- Carries a brushless motor's magnets on its shaft and closes their magnetic circuit.
- Magnets: three neodymium rings, each 31 outside, 26 bore and 25 long, end to end; ten poles of about 0.6 mWb each.
- Shaft: two lands, 12.028 to 12.039 across and 8 long, at the two ends of a 75 mm length; between them it is relieved to 11.7. A collar 13.5 across stops the core at the front.
- Torque: 0.4 N m continuous, 0.9 N m for 2 s, at 3000 rpm.
- Temperature: from a cold start to about 90 °C; the magnets are brittle and hardly grow with heat.
- Quantity: 10,000 a year.

The magnets turn with the core, so its flux hardly changes and solid steel will do; laminations would add cost for little. Half of each pole's flux passes through the wall: 0.3 mWb / (6.9 x 75 mm²) = 0.6 T, well below saturation.

The core is a tube, 75 long to match the three rings, turned and reamed from free-cutting bar. Its 12 mm bore is pressed on the two lands. Even 0.010 mm tight, they hold roughly 0.1 x 67 MPa x π x 12² x 16 / 2 = 24 N m, far above 0.9.

The outside is 25.8, not 26. That leaves 0.1 mm all round for an elastic adhesive, which takes up the steel's growth when hot; a tight fit would crack the rings. Chamfers of 0.5 mm lead the core onto the shaft.

The part in CadQuery (millimetres):

```python
"""Rotor core."""

import cadquery as cq

LEAD_IN = 0.5
STACK_L = 75
CORE_R = 13
GLUE_LINE = 0.1
CORE_SEAT_R = 6


def ring_section(bore_r, r, length, edge):
    """A plain ring from z = 0 with its four edges broken."""
    return [(bore_r + edge, 0), (r - edge, 0), (r, edge), (r, length - edge), (r - edge, length), (bore_r + edge, length), (bore_r, length - edge), (bore_r, edge)]


core = (
    cq.Workplane("XZ")
    .polyline(ring_section(CORE_SEAT_R, CORE_R - GLUE_LINE, STACK_L, LEAD_IN))
    .close()
    .revolve(360, (0, 0, 0), (0, 1, 0))
)

result = core
```
